- Closes the battery bay under a toy drone and carries the cell; a child opens it without tools.
- Datum: body centre, tail toward +x, table at z = 0. The belly's lowest point is z = 2.8.
- Opening: x −13 to 26.5, y ±11.7, corner radius 3.6, sides drafted 0.6°, wider downward.
- Tail end: a ledge at z = 6.4 for |y| < 2.2. On both sides of it, out to |y| = 4.2, are slots with roofs at z = 7.8, reaching to x = 27.7. Above them a wall hangs into the opening, from x = 25.1 on, |y| < 7, down to z = 10.9.
- Front end: a well 10.4 wide reaches to x = −15.3. Beyond it is a ledge with its top at z = 5.2, and under that ledge a dish for a fingernail, up to z = 4.2.
- Contents: cell up to 36 x 20.5 x 9.5, its top at z = 14.6, with 2 mm for a soft pad under a 9 mm cell.
- Load: the cell pushes down with 12 N in a crash.
- 200,000 a year.

A child's finger must open this door, yet 12 N from inside must not. The catch therefore has a flat face: weight on it does not push the latch aside, only a finger on the tab does.

I mould door, hook and spring as one piece in ABS. The tray has 1.1 mm walls and a rim 23.2 mm wide for the 23.4 mm opening, and its lower edges are rounded by 3.2 mm.

At the tail an 8 mm wide hook rests on the ledge, with its ends under the slots' roofs, which guide it as the door swings shut. In front, a U-shaped spring 10 mm wide and 1.2 mm thick rises to z = 14.1 and comes down again. Folding it gives a long leg in a short space. Its barb catches by 0.8 mm.

I expect about 4 N to open it, to be tested. At 9.8 mm from the bend that gives 4 x 9.8 / 2.4 mm³ = 16 MPa, which ABS bears repeatedly. A stop on the tray limits the tab's travel.

The part in build123d (millimetres):

```python
"""Battery door."""

import functools
from math import radians, tan
from build123d import *

WALL, STOUT_WALL = 1.0, 1.2  # the hook; the spring and its stop
DRAFT = 1.5  # only the default of lean(); the door is drafted by RIB_DRAFT
RIB_DRAFT = 0.6
GAP = 0.1  # tolerance of a moulding
BAY_X, BAY_HALF, BAY_ROUND, BAY_TOP = (-13, 26.5), 11.7, 3.6, 14.6
DOOR_BOTTOM, DOOR_TOP, DOOR_WALL, DOOR_ROUND, DOOR_PLAY = 2.5, 10.5, 1.1, 3.2, 0.2
LATCH_W, LATCH_TOP, LATCH_GAP, LATCH_SEAT, LATCH_CATCH = 10, 14.1, 1.2, 5.2, 0.8
LATCH_TIP = 3.1
HOOK_W = 8
HOOK_SEAT = 6.4
HOOK_REACH = 1


def lean(height, angle=DRAFT):
    return height * tan(radians(angle))


DOOR_X = (BAY_X[0] + DOOR_PLAY, BAY_X[1] - DOOR_PLAY)
LATCH_X = DOOR_X[0] - LATCH_GAP - STOUT_WALL  # outer face of the door's spring leg


def door_tray(inset=0.0, top=DOOR_TOP):
    """The door's tray as a solid; inset gives the room in it."""
    with BuildPart() as part:
        with BuildSketch(Plane((sum(DOOR_X) / 2, 0, top))):
            RectangleRounded(DOOR_X[1] - DOOR_X[0] - 2 * inset, 2 * (BAY_HALF - GAP - inset), BAY_ROUND - inset)
        extrude(amount=DOOR_BOTTOM + inset - top, taper=RIB_DRAFT)
        fillet(part.edges().group_by(Axis.Z)[0], DOOR_ROUND - inset)
    return part.part


@functools.cache
def make_battery_door():
    """A tray that hooks in at the tail and latches in front with a U-shaped spring, which opens at about 4 N."""
    (root, back), leg, arch = DOOR_X, DOOR_X[0] - LATCH_GAP, LATCH_TOP - STOUT_WALL
    barb, catch = LATCH_X - GAP / 2 - lean(BAY_TOP - LATCH_SEAT, RIB_DRAFT) - LATCH_CATCH, LATCH_SEAT + GAP / 2
    with BuildPart() as part:
        add(door_tray())
        add(door_tray(DOOR_WALL), mode=Mode.SUBTRACT)
        with BuildSketch(Plane.XZ) as spring:
            Polygon((root + WALL / 2, DOOR_TOP), (root + WALL / 2, DOOR_BOTTOM + DOOR_ROUND), (root + STOUT_WALL + GAP, DOOR_BOTTOM + WALL + WALL / 2),
                    (root + STOUT_WALL - GAP / 2, LATCH_TOP), (LATCH_X + GAP, LATCH_TOP),
                    (LATCH_X, LATCH_SEAT + 2.8), (barb, catch + 0.3), (barb, catch), (LATCH_X, catch), (LATCH_X + GAP / 4, LATCH_TIP),
                    (leg, LATCH_TIP), (leg + GAP, arch), (root - GAP / 2, arch), (root, DOOR_TOP), align=None)
            fillet([v for v in spring.vertices() if v.Y == LATCH_TOP], 1.4)
            fillet([v for v in spring.vertices() if abs(v.Y - arch) < 1e-6], 0.5)
        extrude(amount=LATCH_W / 2, both=True)
        with BuildSketch(Plane.XZ):  # the stop that the spring's tab meets
            Polygon((root + GAP / 2, DOOR_BOTTOM + DOOR_ROUND), (root + GAP, DOOR_BOTTOM), (root + DOOR_ROUND, DOOR_BOTTOM),
                    (root + DOOR_ROUND, DOOR_BOTTOM + WALL / 2), (root + WALL, DOOR_BOTTOM + 2 * WALL), align=None)
        extrude(amount=STOUT_WALL / 2, both=True)
        with BuildSketch(Plane.XZ):  # the hook
            Polygon((back - WALL / 2, HOOK_SEAT + GAP / 2), (BAY_X[1] + HOOK_REACH, HOOK_SEAT + GAP / 2), (BAY_X[1] + HOOK_REACH, HOOK_SEAT + WALL),
                    (back + GAP, HOOK_SEAT + WALL), (back + GAP / 2, DOOR_TOP), (back - WALL / 2, DOOR_TOP), align=None)
        extrude(amount=HOOK_W / 2, both=True)
    return part.part


result = make_battery_door()
```
